This plate ties together the two uprights of a small quadcopter's body and carries its radios. Measure from the deck's centre, x sideways, y rearward; its underside is 30 mm above the deck.

The uprights are 2 mm thick and 27 mm apart inside. Their slots are 2.2 mm high and take tabs from y -31 to -10.5 and from -5 to 13. Outside them, at (±18.4, -25.2), stand two standoffs with M3 threads, which hold the plate down. A camera 19 mm wide tilts about y -20, 6.5 mm below the underside; its case swings on a 10.5 mm radius.

A transmitter, 20 x 28 mm, is taped on top at y 7, and a receiver, 12 x 20 mm, underneath at y 11. Five thin wires come up to the transmitter near y -4. A cable tie, 2.5 x 1 mm, loops round each upright at y 3.8. A canopy, 26.9 mm wide with 1.4 mm walls, sits on the plate between the uprights, hooks round its front edge, and comes down past it behind y 18. Upside-down landings put 90 N down each upright, and the plate must keep them parallel. Make 2,000 a year.

The slots call for a 2 mm sheet. I use phenolic laminate, routed, since it insulates the radios' boards and needs no tool.

The front is a fork. Its gap is 21 mm wide, 1 mm more than the camera on each side, and ends at y -9.5. At the plate's height the camera's case reaches back to about y -11.7, so it swings free. Each prong widens into an ear that passes through the upright and lies on the standoff, with about 2.4 mm of material outside the screw hole. The ear is thus both the tab that locates the upright and the fastening.

A second tab on each side, 18 mm long, keeps the uprights parallel further back. Round notches of 1 mm radius at the tabs' roots let the shoulders seat squarely.

Behind that, a tongue 20 mm wide runs to y 23.5 under the transmitter. A 12 x 5 mm window passes the wires, and a slot just inside each upright takes its tie.

CAD program (build123d, mm):

```python
"""Top plate. z = 0 is its underside, 30 mm above the deck; the side plates are the uprights."""

from build123d import *

PLATE_T = 2
M3_HOLE = 3.2
SLOT_W = PLATE_T + 0.2
RELIEF_R = 1  # at the root of each tab, and the least inside radius of a routed plate
STANDOFFS = [(18.4, -25.2), (-18.4, -25.2)]  # set back, 3 mm clear of the propellers
POD_X = 13.5  # inner face of a side plate
EAR_TAB = (-31, -10.5)
MID_TAB = (-5, 13)
EAR = [(22.3, -31, 5), (22.6, -19.5, 14), (17.5, -10.5, 2)]  # x, y, corner radius
FORK_X, FORK_END, TOP_REAR = 10.5, -9.5, 17.5
TOP_TONGUE = (10, 23.5)  # half width and rear end
WIRE_WINDOW = (-4.2, 12, 5)  # y, width, length
TIE_W = 2.5
MAST_Y = 3.8


def rounded(points, radius=None):
    """A face inside the points, each corner rounded by its third number or by radius."""
    face = Face(Wire.make_polygon([p[:2] for p in points]))
    for p in points:
        if r := radius or p[2]:
            face = face.fillet_2d(r, [face.vertices().sort_by_distance((p[0], p[1], 0))[0]])
    return face if face.normal_at().Z > 0 else -face


def both_sides(half):
    """An outline from its half at +x."""
    return half + [(-p[0], *p[1:]) for p in half[::-1]]


def side_tabs(tab):
    """A tab through each side plate."""
    return rounded(both_sides([(POD_X + PLATE_T, tab[0], 0.3), (POD_X + PLATE_T, tab[1], 0.3)]))


def reliefs(*ys):
    """Round notches in both shoulders, so that a tab's root has no fillet to foul its slot."""
    return [Pos(side * POD_X, y) * Face(Wire.make_circle(RELIEF_R)) for y in ys for side in (1, -1)]


half = [(FORK_X, FORK_END, 2), (FORK_X, EAR_TAB[0], 0.5), *EAR, (POD_X, EAR_TAB[1], 0), (POD_X, TOP_REAR, 0), (TOP_TONGUE[0], TOP_REAR, 1.5), (*TOP_TONGUE, 2)]
with BuildPart() as plate:
    with BuildSketch():
        add(rounded(both_sides(half)))
        add(side_tabs(MID_TAB))
        add(reliefs(EAR_TAB[1] + RELIEF_R, MID_TAB[0] - RELIEF_R, MID_TAB[1] + RELIEF_R), mode=Mode.SUBTRACT)
        with Locations(*STANDOFFS):
            Circle(M3_HOLE / 2, mode=Mode.SUBTRACT)
        with Locations(*[(side * (POD_X - SLOT_W / 2), MAST_Y) for side in (1, -1)]):
            SlotCenterToCenter(TIE_W + 0.5, SLOT_W, rotation=90, mode=Mode.SUBTRACT)
        with Locations((0, WIRE_WINDOW[0])):
            RectangleRounded(*WIRE_WINDOW[1:], 2, mode=Mode.SUBTRACT)
    extrude(amount=PLATE_T)

result = plate.part
```
